Design the seal between boiler and cup of a stovetop coffee maker, rated at 2.2 bar and 135 °C. Heights are from the boiler's ledge, flat from 33.2 to 37 mm radius. On it lies the coffee basket's lip, 0.3 mm thick and flat from 32.1 to 34.5 mm radius; both must be sealed, with the pressure between the two seals. The piece stays in the cup's collar, of 40.05 mm bore radius, when the cup is lifted off. Above it are a filter's rim, 0.6 mm thick and 34.5 mm in radius, with its underside at 4 mm and a pan of 31 mm radius that passes through the piece with a 1.2 mm bend, and the cup's floor, which falls outward at 25° to 2.95 mm height at 38.05 mm radius, with a 1.6 mm rounded heel. The cup comes down 12 mm per turn, and closing it may take 3 N·m. It touches coffee. Quantity: 20,000 yearly.

Squeezing a plain ring by 15% on the ledge would take at least 0.15 × 1.5 MPa × 838 mm² = 189 N. With a friction of 0.5 at 35 mm radius that is 3.3 N·m, already too much. So the body is a solid 3 mm ring that stays 1 mm clear of the ledge, and two 0.7 mm lips do the sealing.

The outer lip leans inward and closes by 0.7 mm on the ledge. The inner one closes by 0.5 mm on the basket's lip. Both lean towards the pressure between them, which shuts them harder.

The back follows the filter's bend and the cup's floor. The outside is 40.35 mm in radius, a press fit of 0.3 mm a side that keeps the ring in the collar. The material is food silicone of 40 Shore A, compression moulded, with the parting line at the ring's underside, away from the lips.

The model, in OpenSCAD:

```openscad
/* Gasket. At its free size, below z = 0, which is the underside of the filter's rim, 4 mm above the boiler's ledge.
   Locking folds the lips against the ring, and pressure shuts them harder. */

$fn = 96;

POT_R = 40;
NECK_PLAY = 0.05;
FLOOR_SLOPE = 25;
FOOT_CORNER = 1.6;
GASKET_T = 3;
GASKET_GAP = 1;
GASKET_GRIP = 0.3;
GASKET_BLEND = 0.25;
SEAL_T = 0.7;
LEDGE_SEAL = [38.4, 36.3, 0.7];  // lip's root radius, tip radius, squeeze
BASKET_SEAL = [32.6, 32.9, 0.5];
UPPER_T = 0.6;
UPPER_R = 34.5;
PAN_R = 31;
BASKET_T = 0.3;
HEEL_R = POT_R - FOOT_CORNER * (1 + tan(FLOOR_SLOPE / 2));
GASKET_STEP = (HEEL_R - UPPER_R) * tan(FLOOR_SLOPE) - UPPER_T;  // the filter's edge bears on the cup's floor
GASKET_R = POT_R + NECK_PLAY + GASKET_GRIP;
GASKET = [
    [PAN_R, -GASKET_T, 0],
    [PAN_R, 0, 2 * UPPER_T],
    [HEEL_R - GASKET_STEP / tan(FLOOR_SLOPE), 0, FOOT_CORNER],
    [HEEL_R, -GASKET_STEP, FOOT_CORNER],
    [GASKET_R, -GASKET_STEP, GASKET_BLEND],
    [GASKET_R, -GASKET_T, 0]
];

function xy(p) = [p[0], p[1]];
function unit(v) = v / norm(v);

// The arc of radius r that replaces corner b between its neighbours a and c.
function bend(a, b, c, r) =
    r == 0 ? [b] :
    let (
        u = unit(a - b),
        v = unit(c - b),
        half = acos(u * v) / 2,
        centre = b + unit(u + v) * r / sin(half),
        start = b + u * r / tan(half) - centre,
        from = atan2(start[1], start[0]),
        sweep = -sign(cross(u, v)) * (180 - 2 * half),
        steps = ceil($fn * abs(sweep) / 360)
    )
    [for (i = [0:steps]) centre + r * [cos(from + sweep * i / steps), sin(from + sweep * i / steps)]];

// A closed profile through corners; the last figure of each is its bend radius.
module bent(corners) {
    n = len(corners);
    polygon([
        for (i = [0:n - 1])
            each bend(xy(corners[(i + n - 1) % n]), xy(corners[i]), xy(corners[(i + 1) % n]), corners[i][2])
    ]);
}

module lip(seal, gap) {
    root = [seal[0], -GASKET_T];
    tip = [seal[1], SEAL_T / 2 - GASKET_T - gap - seal[2]];
    hull()
        for (end = [root, tip])
            translate(end) circle(d = SEAL_T);
}

module profile() {
    // out and back in: rounds only the inner corners, where the lips meet the ring
    offset(r = -GASKET_BLEND)
        offset(delta = GASKET_BLEND)
            union() {
                bent(GASKET);
                lip(LEDGE_SEAL, GASKET_GAP);
                lip(BASKET_SEAL, GASKET_GAP - BASKET_T);
            }
}

module gasket() {
    rotate_extrude($fn = 240) profile($fn = 96);
}

gasket();
```
